- Holds a 1.1 kg worm gear motor upright on the floor of a cast chassis. Coordinates in mm: x across, y forward, z up.
- The motor's face lies at x = 119, its 10 mm shaft at y = 68, z = 62, pointing to +x. It has three M5 threads on a 42 mm circle, one of them straight above the shaft.
- A belt pulley on the shaft begins at x = 126.
- The chassis offers machined pads at z = 23.5 and two slots for M5 screws from below, at x = 106, y = 50 and 86. The slots allow 2 mm each way along y, to tension the belt.
- Two M3 clips for mains cores sit above the motor, at x = 122, y = 45 and 79.
- Belt pull: 310 N at peak, nearly along y.
- 1,000 a year, under a cover.

An upright face on a flat foot is an angle section, so the bracket is sawn from 70 × 30 × 6 mm aluminium angle, 56 mm long, and drilled in a jig. No milling is needed.

The 70 mm leg stands between motor and pulley. Six millimetres takes it to x = 125, 1 mm short of the pulley, so the motor screws are countersunk flush. The leg's top is at z = 93.5, 10.5 mm above the highest screw.

The belt pulls parallel to this leg, its stiff direction. 310 N at 38.5 mm above the pads makes 12 N m, or about 330 N on the two foot screws 36 mm apart. Their M5 threads go right through the foot, so the bracket can be slid and locked from below.

Two M3 threads in the upper edge take the clips.

The model, in build123d:

```python
"""Motor bracket."""

import math
from build123d import *

RIGHT = (1, 0, 0)
LEFT = (-1, 0, 0)
FORE = (0, 1, 0)
UP = (0, 0, 1)
DOWN = (0, 0, -1)
CUT = Mode.SUBTRACT
CLEAR = {2: 2.4, 3: 3.4, 4: 4.5, 5: 5.5, 6: 6.6, 8: 9}  # ISO 273 clearance holes
PITCH = {2: 0.4, 3: 0.5, 4: 0.7, 5: 0.8, 6: 1, 8: 1.25, 10: 1.5, 12: 1.75}
TAP_DRILL = {2: 1.6, 3: 2.5, 4: 3.3, 5: 4.2, 6: 5, 8: 6.8, 10: 8.5}
POINT = 0.3  # height of a 118 degree drill's point, in diameters


def seat(point, out=UP, across=None):
    """A place whose z axis points out of the face that a fastener or a round piece sits on."""
    return Location(Plane(origin=point, x_dir=across or (UP if abs(out[0]) > 0.9 else RIGHT), z_dir=out))


def polar(radius, angle, centre=(0, 0)):
    return centre[0] + radius * math.cos(math.radians(angle)), centre[1] + radius * math.sin(math.radians(angle))


def belt_centres(length, r1, r2):
    """Distance between two pulleys in an endless belt."""
    b = length - math.pi * (r1 + r2)
    return (b + math.sqrt(b * b - 8 * (r1 - r2) ** 2)) / 4


TUB_WALL = 4
BELLY_Z = 18
FLOOR_Z = BELLY_Z + TUB_WALL
PAD_Z = FLOOR_Z + 1.5  # machined pads under motor bracket and tray
ROLLER_D = 100
AXLE_Z = ROLLER_D / 2
AXLE_TEETH = 30
MOTOR_TEETH = 16
BELT_TEETH = 51
BELT_PITCH = 5
AXLE_PITCH_R, MOTOR_PITCH_R = (teeth * BELT_PITCH / (2 * math.pi) for teeth in (AXLE_TEETH, MOTOR_TEETH))
BELT_SPAN, BELT_ANGLE = belt_centres(BELT_TEETH * BELT_PITCH, AXLE_PITCH_R, MOTOR_PITCH_R), 10
MOTOR_Y, MOTOR_Z = polar(BELT_SPAN, BELT_ANGLE, (0, AXLE_Z))
MOTOR_X, BRACKET_T, BRACKET_LEGS, BRACKET_Y = 119, 6, (30, 70), (40, 96)
MOTOR_HOLES = [polar(21, angle) for angle in (0, 120, 240)]
MOTOR = seat((MOTOR_X, MOTOR_Y, MOTOR_Z), RIGHT)
MOTOR_SCREWS = [MOTOR * Pos(x, y, BRACKET_T) for x, y in MOTOR_HOLES]
BRACKET_SCREWS = [seat((106, y, BELLY_Z), DOWN) for y in (50, 86)]
TRAY_X = 162
CORD_CLIPS = [*[Pos(MOTOR_X + BRACKET_T / 2, y, PAD_Z + BRACKET_LEGS[1]) * Rot(0, 0, turn) for y, turn in ((45, 180), (79, 145))],
              seat((TRAY_X, 78, 112), LEFT, FORE)]  # on motor bracket and tray: they lead the mains cores round the belt


def front(y):
    """Sketch plane at y, with x and z as its coordinates; it faces the rear."""
    return Plane.XZ.offset(-y)


def outline(plane, points, radius=0, inset=0):
    """A sketch of straight sides, with rounded corners."""
    area = sum(a[0] * b[1] - b[0] * a[1] for a, b in zip(points, [*points[1:], points[0]]))
    with BuildSketch(plane) as sketch:
        Polygon(*(points if area > 0 else points[::-1]), align=None)
        if inset:
            offset(amount=-inset, kind=Kind.INTERSECTION)
        if radius:
            fillet(sketch.vertices(), radius)
    return sketch.sketch


def rounds(places, d, z0, z1, mode=Mode.ADD):
    """A round boss at each place, from z0 to z1 along the place's axis."""
    with Locations(*places), Locations((0, 0, (z0 + z1) / 2)):
        Cylinder(d / 2, abs(z1 - z0), mode=mode)


def holes(places, d, z0, z1):
    rounds(places, d, z0, z1, CUT)


def drilled(places, d, depth):
    """Blind holes that end in the drill's point."""
    holes(places, d, -depth, 0)
    with Locations(*places), Locations((0, 0, -depth - POINT * d / 2)):
        Cone(0, d / 2, POINT * d, mode=CUT)


def tapped(places, m, depth):
    """Blind threads; the tap drill goes three pitches further."""
    holes(places, m, -depth, 0)
    drilled(places, TAP_DRILL[m], depth + 3 * PITCH[m])


def countersinks(places, m, depth):
    """Clearance holes for ISO 10642 screws."""
    with Locations(*places):
        CounterSinkHole(CLEAR[m] / 2, 1.12 * m, depth, 90)


back, top, toe = MOTOR_X + BRACKET_T, PAD_Z + BRACKET_LEGS[1], MOTOR_X + BRACKET_T - BRACKET_LEGS[0]
with BuildPart() as bracket:
    extrude(outline(front(BRACKET_Y[1]), [(toe, PAD_Z), (back, PAD_Z), (back, top), (MOTOR_X, top), (MOTOR_X, PAD_Z + BRACKET_T), (toe, PAD_Z + BRACKET_T)]), BRACKET_Y[1] - BRACKET_Y[0])
    holes([MOTOR], 12, 0, BRACKET_T)
    countersinks(MOTOR_SCREWS, 5, BRACKET_T)
    holes(BRACKET_SCREWS, 5, -13, 0)
    tapped(CORD_CLIPS[:2], 3, 9)

result = bracket.part
```
